This is the body of a 1U patch panel, behind its front plate. Datum: panel centre (x), the plate's rear face (y, rearward) and the panel's bottom (z).

- Front plate: a flange 418 wide and 13 deep, top at z 1.5.
- Three circuit boards centred at x = 0 and ±140, undersides at z 11.5, reaching back to y 68.5. M3 screws at (±16.8, 30), (±50.4, 23), (±50.4, 42) and (±33.6, 64.5) from each centre. A punch-down tool hits the boards with 150 N.
- Twelve M3 cable clamps at y 76, at ±16.8 and ±50.4 from each centre, on bare metal at z 11.5. Each holds two cables, 8 mm either side. Every cable needs a tie point good for 50 N.
- Cover: 435 inside, held by M4 thumbscrews at x ±210.5, y 74, z 29.3, on a face falling rearward at 22.5 degrees.
- One M4 earth stud.

Depth limit 120 mm. Indoors; 20,000 a year.

One folded sheet of 1.2 mm galvanised steel does most of this. The floor lies on the plate's flange and has 4.2 mm holes for clinched 10 mm standoffs, which bring the boards to z 11.5. Behind them the sheet steps up to a shelf at the same height, for the boards' rear screws and the clamps.

The sheet alone is thin for a thread. Drawn collars raise it to 2.4 mm for M3 and 2.5 mm for M4.

Past the shelf a ledge slopes down 28 degrees and ends in 24 T fingers with 3.5 mm necks. A 50 N pull puts 23.5 N across the neck at 4 mm: 94 / 0.84 = 112 MPa. A wider lug beside them takes the earth stud.

The side walls are 434 mm apart outside, so the cover drops over with 0.5 mm a side. Each carries an 11.5 x 15 mm tab at 22.5 degrees for its thumbscrew. The shelf's ears sit in notches in the walls and are tack welded. Shelf, tabs and stud seat are masked from the powder coat.

The part in CadQuery (millimetres):

```python
"""Tray. Here y runs forward, so the brief's y 76 is -76."""

from math import cos, radians, sin, tan
import cadquery as cq

PANEL_H = 43.65
PLATE_T = 1.5
FLANGE_W = 418
PITCH, GROUP_PITCH, PER_GROUP = 16.8, 140, 8
GROUPS = [-GROUP_PITCH, 0, GROUP_PITCH]
IN_GROUP = [(i - (PER_GROUP - 1) / 2) * PITCH for i in range(PER_GROUP)]
PORTS = [g + x for g in GROUPS for x in IN_GROUP]
CLAMPS = [x + PITCH / 2 for x in PORTS[::2]]
COVER_T = 1
COVER_KNEE = -42
COVER_REAR = -84
SLOPE = 22.5
HEEL_Y = -69
HEEL_Z = 6.5
THUMB_X = 210.5
THUMB_DOWN = 35
TRAY_W, TRAY_T, TRAY_R = 434, 1.2, 1.2
FLOOR_Z, FLOOR_END = PLATE_T, -55  # the floor lies on the plate's lower flange
STANDOFF_D, STANDOFF_L = 4.2, 10
SHELF_W, SHELF_Z, SHELF_END = 423, FLOOR_Z + STANDOFF_L, -89
POST_Y, POST_Z, WAIST_Y, WAIST_Z, PEAK_Y, FOOT_Y = -13.5, 42, (-16.5, -51), 21.5, -55, -56.5
TAB_W, TAB_L = 11.5, 15
EAR_Y, EAR_PLAY = -78, 0.15  # the shelf's ears lie in notches of the side walls and are tack welded there
LEDGE_ANGLE, LEDGE_L, LEDGE_TIP = 28, 8.5, 16.5
FINGER_X, FINGER_NECK, FINGER_HEAD = 7, 3.5, (8.5, 4)
LUG_W = 13
STUD_DOWN = 10
COLLAR_H = {3: 1.2, 4: 1.3}  # drawn collars with 2.4 of M3 and 2.5 of M4 thread; the screws break before they strip
CLAMP_Y = -76
EDGE_SCREWS = [(-2 * PITCH, -64.5), (2 * PITCH, -64.5)]
STANDOFFS = [(k * x, y) for k in (-1, 1) for x, y in ((PITCH, -30), (3 * PITCH, -23), (3 * PITCH, -42))]  # they take the punch-down tool's blow
SLOPE_TOP = cq.Plane((0, COVER_KNEE, PANEL_H), (1, 0, 0), (0, -sin(radians(SLOPE)), cos(radians(SLOPE))))
LEDGE_TOP = cq.Plane((0, SHELF_END, SHELF_Z), (1, 0, 0), (0, -sin(radians(LEDGE_ANGLE)), cos(radians(LEDGE_ANGLE))))


def on_slope(y, below):
    """The point (y, z) that lies so far below the cover's sloping face."""
    return y, PANEL_H + (y - COVER_KNEE) * tan(radians(SLOPE)) - below / cos(radians(SLOPE))


def on_ledge(down, below):
    """The point (y, z) so far down the ledge and so far below its top face."""
    point = LEDGE_TOP.toWorldCoords((0, -down, -below))
    return point.y, point.z


def collar(at, d):
    """Drawn collars that hang under the tray's sheet, from its top face."""
    return at.circle((d + TRAY_T) / 2).extrude(-(TRAY_T + COLLAR_H[d]))


edge, side = TRAY_T + TRAY_R, TRAY_W / 2
tab_top = cq.Plane(SLOPE_TOP.toWorldCoords((0, -THUMB_DOWN, -COVER_T)), (1, 0, 0), SLOPE_TOP.zDir)
rear = COVER_REAR + COVER_T + 0.5
wall_z = FLOOR_Z + edge
bend = edge * tan(radians(LEDGE_ANGLE / 2))

# side wall, with its fold from the floor
wall = (
    cq.Workplane("YZ", origin=(side, 0, 0))
    .polyline([
        (0, wall_z), (0, POST_Z), (POST_Y, POST_Z), (WAIST_Y[0], WAIST_Z), (WAIST_Y[1], WAIST_Z),
        on_slope(PEAK_Y, COVER_T + 0.2), on_slope(rear, COVER_T + 0.2),
        (rear, HEEL_Z), (HEEL_Y, 0), (FOOT_Y, 0), (FOOT_Y, wall_z),
    ])
    .close()
    .extrude(-TRAY_T)
    .edges("|X and (not >Y)")
    .fillet(1)
)
notch = cq.Workplane("XY", origin=(side, rear, SHELF_Z - TRAY_T / 2)).box(
    4 * TRAY_T, 2 * (EAR_Y - rear + EAR_PLAY), TRAY_T + 2 * EAR_PLAY
)
floor = (
    cq.Workplane("XZ")
    .moveTo(0, FLOOR_Z)
    .lineTo(side - edge, FLOOR_Z)
    .tangentArcPoint((side, wall_z), relative=False)
    .lineTo(side, WAIST_Z / 2)
    .lineTo(side - TRAY_T, WAIST_Z / 2)
    .lineTo(side - TRAY_T, wall_z)
    .tangentArcPoint((side - edge, FLOOR_Z + TRAY_T), relative=False)
    .lineTo(0, FLOOR_Z + TRAY_T)
    .close()
    .extrude(-FLOOR_END)
)
tray = wall.cut(notch).union(floor)

# sloping tab for the thumbscrew, between two bend reliefs
gap = cq.Workplane(tab_top).pushPoints([(side, 0)]).box(2 * edge, TAB_L, 2 * edge)
reliefs = (
    cq.Workplane(tab_top)
    .pushPoints([(side, k * (TAB_L + TRAY_T) / 2) for k in (-1, 1)])
    .box(2 * edge, TRAY_T, 2 * edge + TRAY_T)
)
tab = (
    cq.Workplane(cq.Plane(tab_top.origin, (1, 0, 0), tab_top.yDir * -1))
    .moveTo(side - TAB_W, 0)
    .lineTo(side - edge, 0)
    .tangentArcPoint((side, -edge), relative=False)
    .lineTo(side, -2 * edge)
    .lineTo(side - TRAY_T, -2 * edge)
    .lineTo(side - TRAY_T, -edge)
    .tangentArcPoint((side - edge, -TRAY_T), relative=False)
    .lineTo(side - TAB_W, -TRAY_T)
    .close()
    .extrude(TAB_L / 2, both=True)
)
thumb = cq.Workplane(tab_top).pushPoints([(THUMB_X, 0)])
tray = (
    tray.cut(gap)
    .cut(reliefs)
    .union(tab)
    .union(collar(thumb, 4))
    .cut(thumb.circle(2).extrude(3 * TRAY_T, both=True))
    .mirror("YZ", union=True)
)

# room for the bend of the plate's flange
tray = tray.cut(
    cq.Workplane("XY", origin=(0, 0, FLOOR_Z)).box(FLANGE_W + 2, 2 * PLATE_T, TRAY_T, centered=(True, True, False))
)

# riser and shelf, then the wider ears and ledge
shelf = (
    cq.Workplane("YZ")
    .moveTo(FLOOR_END + edge, FLOOR_Z)
    .lineTo(FLOOR_END, FLOOR_Z)
    .tangentArcPoint((FLOOR_END - edge, wall_z), relative=False)
    .lineTo(FLOOR_END - edge, SHELF_Z - edge)
    .tangentArcPoint((FLOOR_END - edge - TRAY_R, SHELF_Z - TRAY_T), relative=False)
    .lineTo(SHELF_END + bend, SHELF_Z - TRAY_T)
    .tangentArcPoint(on_ledge(bend, TRAY_T), relative=False)
    .lineTo(*on_ledge(LEDGE_L, TRAY_T))
    .lineTo(*on_ledge(LEDGE_L, 0))
    .lineTo(*on_ledge(bend, 0))
    .tangentArcPoint((SHELF_END + bend, SHELF_Z), relative=False)
    .lineTo(FLOOR_END - edge - TRAY_R, SHELF_Z)
    .tangentArcPoint((FLOOR_END - TRAY_R, SHELF_Z - edge), relative=False)
    .lineTo(FLOOR_END - TRAY_R, wall_z)
    .tangentArcPoint((FLOOR_END, FLOOR_Z + TRAY_T), relative=False)
    .lineTo(FLOOR_END + edge, FLOOR_Z + TRAY_T)
    .close()
    .extrude(side, both=True)
)
beside = (
    cq.Workplane("XY")
    .pushPoints([(-side, EAR_Y), (side, EAR_Y)])
    .box(TRAY_W - SHELF_W, -EAR_Y, PANEL_H, centered=(True, False, False))
)
tray = tray.union(shelf.cut(beside))

# T fingers for the cable ties, and the lug of the earth stud
fingers = [x + k * FINGER_X for x in CLAMPS for k in (-1, 1)]
neck_l = LEDGE_TIP - LEDGE_L + 1
lug_x = (LUG_W - TRAY_W) / 2
heads = (
    cq.Workplane("XY")
    .pushPoints([(x, FINGER_HEAD[1] / 2 - LEDGE_TIP) for x in fingers])
    .rect(*FINGER_HEAD)
    .extrude(-TRAY_T)
    .edges("|Z")
    .fillet(1.5)
)
necks = (
    cq.Workplane("XY")
    .pushPoints([(x, neck_l / 2 - LEDGE_TIP) for x in fingers])
    .rect(FINGER_NECK, neck_l)
    .extrude(-TRAY_T)
)
lug = (
    cq.Workplane("XY")
    .center(lug_x, -(LEDGE_TIP + 2) / 2)
    .rect(LUG_W, LEDGE_TIP - 2)
    .extrude(-TRAY_T)
    .edges("|Z")
    .fillet(2)
)
stud = cq.Workplane(LEDGE_TOP).center(lug_x, -STUD_DOWN).circle(2).extrude(2 * TRAY_T, both=True)
tray = tray.union(heads.union(necks).union(lug).val().moved(LEDGE_TOP.location)).cut(stud)

screws = cq.Workplane("XY", origin=(0, 0, SHELF_Z)).pushPoints(
    [(x, CLAMP_Y) for x in CLAMPS] + [(g + x, y) for g in GROUPS for x, y in EDGE_SCREWS]
)
standoffs = (
    cq.Workplane("XY", origin=(0, 0, FLOOR_Z))
    .pushPoints([(g + x, y) for g in GROUPS for x, y in STANDOFFS])
    .circle(STANDOFF_D / 2)
    .extrude(2 * TRAY_T, both=True)
)
tray = (
    tray.union(collar(screws, 3))
    .cut(screws.circle(1.5).extrude(3 * TRAY_T, both=True))
    .cut(standoffs)
)

result = tray
```
